Inside a robot thumb's plastic tip sits a small core that hinges on the segment below and is turned by a bar. Datum: the hinge axis, along x; points are (y, z), y to the thumb's back, z to its end.

- Hinge: 3 mm pin, fixed in two ears 10.2 mm apart. Two bushes, 4.5 mm outside and 3 mm long, go into this part.
- Bar: 2 mm pin at (−6, 4.5), fixed in rails 3.2 mm apart, with one bush 3.5 mm outside and 3 mm long.
- Plastic tip: slides on from the end and is held by one M2 screw along x at (−3.4, 13.1).
- Load: 17 N on the tip's pad at z = 27, toward the back; the bar answers with 106 N.
- The joint turns 52°, a million times, in dry air.
- 50 a year.

Hinge, bar and screw lie in one plane, so a flat blade joins them. Its 3 mm thickness fits the bar's gap with 0.1 mm on each side and equals the length of the bush.

At the hinge the blade carries a cross barrel, 6.2 mm across and 10 mm wide. That sets the two bushes at its ends, where they steady the tip best; 106 N over 2 × 3 × 3 mm is about 6 MPa. Barrel and blade are milled in one piece from both sides, in 7075.

The eye for the bar has an outer radius of 2.6 mm, so 0.85 mm of metal stays round its bush. The blade then narrows to a tang with a round end of 2.1 mm radius, over which the plastic tip slides. The M2 hole through the tang is the weakest section of it: 17 × 14 = 240 N mm gives about 30 MPa.

The model, in CadQuery:

```python
"""Thumb tip bone."""

import math
import cadquery as cq

BUSH_D = 4.5
EYE_BUSH_D = 3.5
BUSH_L = 3
LEAD_IN = 0.3
EYE_LEAD = 0.2
BARREL_R = 3.1
BUSHED_EYE_R = 2.6
TIP_EYE = (-6, 4.5)
TANG = (-3.4, 13.1, 2.1)
BLADE_T = BUSH_L
BARREL_W = 10


def belt(*circles):
    """The side view inside a line that runs anticlockwise round circles (y, z, r); r < 0 is a hollow."""
    spans = []
    for (u0, v0, r0), (u1, v1, r1) in zip(circles, circles[1:] + circles[:1]):
        a = math.atan2(v1 - v0, u1 - u0) + math.asin((r0 - r1) / math.hypot(u1 - u0, v1 - v0))
        du, dv = math.sin(a), -math.cos(a)
        spans.append(((u0 + du * r0, v0 + dv * r0), (u1 + du * r1, v1 + dv * r1)))
    outline = cq.Workplane("YZ").moveTo(*spans[0][0])
    for (_, end), (onward, _) in zip(spans, spans[1:] + spans[:1]):
        outline = outline.lineTo(*end).tangentArcPoint(onward, relative=False)
    return outline.close()


def cross_bore(point, d, width, lead=LEAD_IN):
    """The cutter for a through hole along x at a point (y, z), with a lead-in at both ends."""
    r, h = d / 2, width / 2
    return (
        cq.Workplane("XY", origin=(0, *point))
        .polyline([(-h, 0), (-h, r + lead), (lead - h, r), (h - lead, r), (h, r + lead), (h, 0)])
        .close()
        .revolve(360, (0, 0, 0), (1, 0, 0))
    )


y, z, r = TANG
blade = belt(
    (0, 0, BARREL_R), (y + r + 4, 7, -4), TANG, (*TIP_EYE, BUSHED_EYE_R)
).extrude(BLADE_T / 2, both=True)
barrel = cq.Workplane("YZ").circle(BARREL_R).extrude(BARREL_W / 2, both=True)
tang_hole = cq.Workplane("YZ").center(y, z).circle(1).extrude(BLADE_T / 2, both=True)

result = (
    blade.union(barrel)
    .cut(cross_bore((0, 0), BUSH_D, BARREL_W))
    .cut(cross_bore(TIP_EYE, EYE_BUSH_D, BLADE_T, EYE_LEAD))
    .cut(tang_hole)
)
```
